- Upright on which the gauge head of a camshaft measuring stand is set by hand. 100 a year.
- Datum: the column's foot. It sits in a 20 mm bore, 26 mm deep, pulled down by an M8 screw from below and held by an M5 set screw from the rear, 12 mm up.
- The head has two brackets with 20 mm bores, 30 mm tall and 105 mm apart. The upper one's centre travels from 259 to 334 mm. An M6 knob with a brass tip clamps the lower one to the column from the right.
- A 4 mm dog point in the upper bracket, from the right, must guide the head and stop it at both ends. At the top the head must swing 90° to either side.
- The brackets' M5 screws lie in front of the column and are tightened from behind it, with the brackets centred at 166 and 271 mm.
- The follower is 68 mm in front. Its force changes by 2.2 N over a lobe, and lift is read to 0.001 mm.

Stiffness comes first. From the socket to the middle of the lower bracket, up to 203 mm stands free, with the head at its top. At 20 mm diameter the follower's change of force then moves the reading by 2.2 × 68² × 203 / (210,000 × 7854) = 0.0013 mm, which is over the resolution. No lobe is measured there, where the dog point has left the keyway and the head can turn. With the brackets at 166 and 271 mm, 140 mm stands free, and the reading moves by 2.2 × 68² × 140 / (210,000 × 7854) = 0.0009 mm, just under the resolution. It stays under it up to 22 mm higher; lobes must not be measured with the head above that.

Hardened shafting resists the dog point and the clamp. It is turned at the ends, milled, and ground to 19.96 mm so that it slides in the bores. The length is 340 mm, which leaves 4 mm above the highest cut.

A closed keyway, 4.1 mm wide and 2.5 mm deep, guides the head and ends its travel. At its top it opens into a ring groove 4.15 mm wide, where the head can turn. Two 5.5 mm cross holes at 166 and 271 mm let a 4 mm hexagon key through to the bracket screws, so the brackets are tightened with the column already in their bores. At the foot are an M8 thread 20 mm deep and a flat 1 mm deep for the set screw.

CAD program (CadQuery, mm):

```python
"""Column."""

from math import radians, tan
import cadquery as cq

PITCH = {3: 0.5, 4: 0.7, 5: 0.8, 6: 1, 8: 1.25}
TAP_DRILL = {3: 2.5, 4: 3.3, 5: 4.2, 6: 5, 8: 6.8}
SLIP = 0.04  # taken off a shaft that slides in a reamed or bored hole
BEAM_FOOT_H = 3.5
BOX_W = 50
BOX_SKIM = 0.5
BOX_H = BOX_W - BOX_SKIM
RAIL_T = 10
Z_RAIL = BEAM_FOOT_H + BOX_H + RAIL_T
CARRIAGE_T = 20
COLUMN_D, COLUMN_L = 20, 340
SOCKET_DEPTH, COLUMN_THREAD = 26, 20
COLUMN_FLAT = 1
COLUMN_FLAT_L = 18
Z_COLUMN = Z_RAIL + CARRIAGE_T - SOCKET_DEPTH
HEAD_DOWN, HEAD_UP = 12, 63
SWING_GROOVE_W = 4.15  # the keyway ends in a ring groove: at the top the head swings aside, and the camshaft lifts straight out
COLUMN_HOLE_D = 5.5  # the hex key reaches the brackets' screws through the column
KEY_D = 4
KEY_PLAY = 0.1
KEY_DEPTH = 2.5
Z_BLOCK = 208
BLOCK_H = 135
BRACKET_H = 30
BRACKET_Z = (BRACKET_H / 2, BLOCK_H - BRACKET_H / 2)


def point(d):
    """Length of a 118 degree drill's point."""
    return d / 2 / tan(radians(59))


def drilled_depth(size, thread):
    return thread + 1.6 * PITCH[size]


def tapped(size, thread):
    """A blind thread, with the tap drill's hole under it."""
    core, depth = TAP_DRILL[size], drilled_depth(size, thread)
    return (
        cq.Workplane("XZ")
        .polyline([
            (0, 0), (size / 2, 0), (size / 2, thread), (core / 2, thread),
            (core / 2, depth), (0, depth + point(core)),
        ])
        .close()
        .revolve(360, (0, 0), (0, 1))
    )


def keyway(at, travel):
    """A closed keyway along z in a shaft's side, for a dog point; at is the middle of its floor."""
    return (
        cq.Workplane("YZ", origin=at)
        .slot2D(travel + KEY_D, KEY_D + KEY_PLAY, 90)
        .extrude(KEY_DEPTH)
    )


COLUMN_KEY_Z = Z_BLOCK + BRACKET_Z[1] + (HEAD_UP - HEAD_DOWN) / 2 - Z_COLUMN
COLUMN_FLAT_RUNOUT = 5
SWING_GROOVE_Z = COLUMN_KEY_Z + (HEAD_UP + HEAD_DOWN + KEY_D) / 2 - SWING_GROOVE_W
SWING_GROOVE_D = COLUMN_D - 2 * KEY_DEPTH
COLUMN_HOLES = [(0, Z_BLOCK + z - Z_COLUMN) for z in BRACKET_Z]

d = COLUMN_D - SLIP
swing_groove = (
    cq.Workplane("XY", origin=(0, 0, SWING_GROOVE_Z))
    .circle(COLUMN_D / 2)
    .circle(SWING_GROOVE_D / 2)
    .extrude(SWING_GROOVE_W)
)
holes = (
    cq.Workplane("XZ")
    .pushPoints(COLUMN_HOLES)
    .circle(COLUMN_HOLE_D / 2)
    .extrude(COLUMN_D / 2, both=True)
)
flat = (
    cq.Workplane("YZ")
    .center(COLUMN_D / 2 - COLUMN_FLAT + COLUMN_FLAT_RUNOUT, 0)
    .slot2D(2 * COLUMN_FLAT_L + 2 * COLUMN_FLAT_RUNOUT, 2 * COLUMN_FLAT_RUNOUT, 90)
    .extrude(COLUMN_D, both=True)
)

column = (
    cq.Workplane("XY")
    .circle(d / 2)
    .extrude(COLUMN_L)
    .edges("%CIRCLE")
    .chamfer(1)
    .cut(tapped(8, COLUMN_THREAD))
    .cut(keyway((COLUMN_D / 2 - KEY_DEPTH, 0, COLUMN_KEY_Z), HEAD_UP + HEAD_DOWN))
    .cut(swing_groove)
    .cut(holes)
    .cut(flat)
)

result = column
```
